A lens tube of 23.97 mm diameter, carrying a 40 g camera, must be held upright on a microscope's optical axis, and released for turning the camera when the instrument is set up. With the tube's 28 mm shoulder as height zero and x rearward from the axis, the shoulder rests on the holding piece; the supporting body's front face is at x 25.5 and is 52 mm wide, but a channel 38.3 mm wide up its middle leaves only a strip of about 7 mm at each side, with M3 threads at y ±22.5, 3.5 mm below zero, and 3 mm dowels at y ±22.5, 9.5 mm below. A moving carriage rises to 13.8 mm below zero behind the tube and must not be touched; the piece works indoors under a closed cover, and 150 are needed a year.

The tube needs a long, round grip that can be loosened, so this is a split ring with a flat back. It is milled from 6061, bored while whole and slit last, which keeps the bore round.

The carriage limits the height to under 13.8 mm; 13 mm leaves 0.8 mm free. The tube's shoulder sits on the top face and sets the camera's height, so the grip only has to stop turning and tilting.

The ring is 5 mm thick round the 24 mm bore. A 1.5 mm slit at the front runs through a lug 14 mm wide, where one M3 screw 20 mm from the axis draws the halves together. It can be reached from the side.

At the back, ears 7 mm thick spread to the body's full 52 mm. Two screws hold them. The dowel holes are 0.02 mm over size, so the clamp returns to the same axis after removal.

The part in build123d (millimetres):

```python
"""Tube clamp. The origin is on the tube's axis at the clamp's underside, 13 mm below the tube's shoulder; z points up."""

from build123d import *

UP = (0, 0, 1)
REARWARD = (1, 0, 0)
RIGHT = (0, -1, 0)
CUT = Mode.SUBTRACT


def grid(xs, ys):
    return [(x, y) for x in xs for y in ys]


def both(value, about=0):
    return about - value, about + value


CLEAR = {2: 2.4, 2.5: 2.9, 3: 3.4, 4: 4.5, 5: 5.5}
SLIP = 0.02
LEAD_IN = 0.3
BODY_X = (25.5, 39.5)
BODY_HALF = 26
CLAMP_H, CLAMP_R, CLAMP_LUG, CLAMP_SLIT, CLAMP_EAR_T, CLAMP_PINCH_X = 13, 17, (-25, 7), 1.5, 7, -20
CLAMP_SCREWS, CLAMP_DOWELS = grid(both(22.5), (9.5,)), grid(both(22.5), (3.5,))
TUBE_D = 24


def at(point, way=UP):
    """A place whose z points along way."""
    return Location(Plane(point, z_dir=way))


def across(x, spots):
    """Points (y, z) on a face across x."""
    return [(x, y, z) for y, z in spots]


def block(x, y, z, mode=Mode.ADD):
    with Locations((sum(x) / 2, sum(y) / 2, sum(z) / 2)):
        Box(x[1] - x[0], y[1] - y[0], z[1] - z[0], mode=mode)


def bore(points, way, *steps, lead_in=0):
    """Holes in a face that looks along way; each step is a diameter and its depth."""
    top = (Align.CENTER, Align.CENTER, Align.MAX)
    with Locations(*[at(p, way) for p in points]):
        for d, depth in steps:
            Cylinder(d / 2, depth, align=top, mode=CUT)
        if lead_in:
            Cone(steps[0][0] / 2, steps[0][0] / 2 + lead_in, lead_in, align=top, mode=CUT)


def dowel_holes(points, way, d, fit, depth):
    bore(points, way, (d + fit, depth), lead_in=LEAD_IN)


lug_x, lug_half = CLAMP_LUG
with BuildPart() as part:
    with BuildSketch() as outline:
        Circle(CLAMP_R)
        Rectangle(BODY_X[0], 2 * CLAMP_R, align=(Align.MIN, Align.CENTER))
        Rectangle(-lug_x, 2 * lug_half, align=(Align.MAX, Align.CENTER))
        with Locations((BODY_X[0], 0)):
            Rectangle(CLAMP_EAR_T, 2 * BODY_HALF, align=(Align.MAX, Align.CENTER))
        fillet([v for v in outline.vertices() if lug_x < v.X < -1], 3.5)
        fillet([v for v in outline.vertices() if v.X > 1 and abs(v.Y) == CLAMP_R], 2.85)
    extrude(amount=CLAMP_H)
    bore([(0, 0, CLAMP_H)], UP, (TUBE_D, CLAMP_H), lead_in=0.5)
    block((lug_x, 0), both(CLAMP_SLIT / 2), (0, CLAMP_H), CUT)
    bore([(CLAMP_PINCH_X, -lug_half, CLAMP_H / 2)], RIGHT, (CLEAR[3], lug_half), (3, 2 * lug_half))
    bore(across(BODY_X[0], CLAMP_SCREWS), REARWARD, (CLEAR[3], CLAMP_EAR_T))
    dowel_holes(across(BODY_X[0], CLAMP_DOWELS), REARWARD, 3, SLIP, CLAMP_EAR_T)

result = part.part
```
